A sheet-metal equipment tower stands on the deck of a rail vehicle and needs a base that can be taken off with it.

- Datum: middle of the tower's front face, at its foot
- Tower: x ±150, y 0 to 280, 2 mm sheet; a cable duct on its right covers x 150 to 192, y 6 to 90
- Deck: 10 mm steel, can be tapped; it ends at x -283 and y 320
- A pallet guide's foot occupies the deck up to y -45
- Cables rise at x 0, y 110 through a 66 mm hole in the deck; their edge ring, for a 56 mm hole in 8 mm plate, sits in the base and its lip stands 2 mm into the deck's hole
- Load: tower 30 kg, its centre about 430 mm up; a hard buffer stop brings 37 m/s² along y
- Number: 120 a year

Thin tower walls cannot take bolts at their foot, so they are welded to a flat plate that stands out all round. It is laser-cut from 8 mm S235 and measures 402 x 350 mm.

The outline follows the bolts. Four M8 sit outside the corners of tower and duct, 372 by 310 mm apart, where a socket reaches each from above. The plate's front edge ends 5 mm short of the pallet guide and its rear edge 10 mm inside the deck.

In a hard stop, 30 kg x 37 m/s² at 430 mm makes 0.48 kN m. Over 310 mm that is 1.5 kN on two bolts, or 0.8 kN each, little for M8.

The 56 mm cable hole lies inside the tower, so the cables are covered where they leave the deck. The plate is powder-coated with the tower after welding.

The part in CadQuery (millimetres):

```python
"""Tower foot, from the middle of its top face, which lies at x 21, y 135 from the brief's datum.
TOWER_FOOT_AT and TOWER_CABLE_AT are places on the vehicle; only their difference counts here."""

import cadquery as cq

CABLE_HOLE = 56
TOWER_FOOT, TOWER_FOOT_AT, TOWER_BOLTS = (402, 350, 8), (-171, 1985), (372, 310)
TOWER_CABLE_AT = (-192, 1960)
CLEAR = {3: 3.4, 4: 4.5, 5: 5.5, 6: 6.6, 8: 9, 10: 11, 12: 13.5, 14: 15.5, 16: 17.5}

x, y = TOWER_FOOT_AT
foot = (
    cq.Workplane("XY")
    .rect(*TOWER_FOOT[:2])
    .extrude(-TOWER_FOOT[2])
    .edges("|Z")
    .fillet(10)
    .faces(">Z")
    .workplane(origin=(0, 0, 0))
    .rarray(*TOWER_BOLTS, 2, 2)
    .hole(CLEAR[8])
    .faces(">Z")
    .workplane(origin=(0, 0, 0))
    .pushPoints([(TOWER_CABLE_AT[0] - x, TOWER_CABLE_AT[1] - y)])
    .hole(CABLE_HOLE)
)

result = foot
```
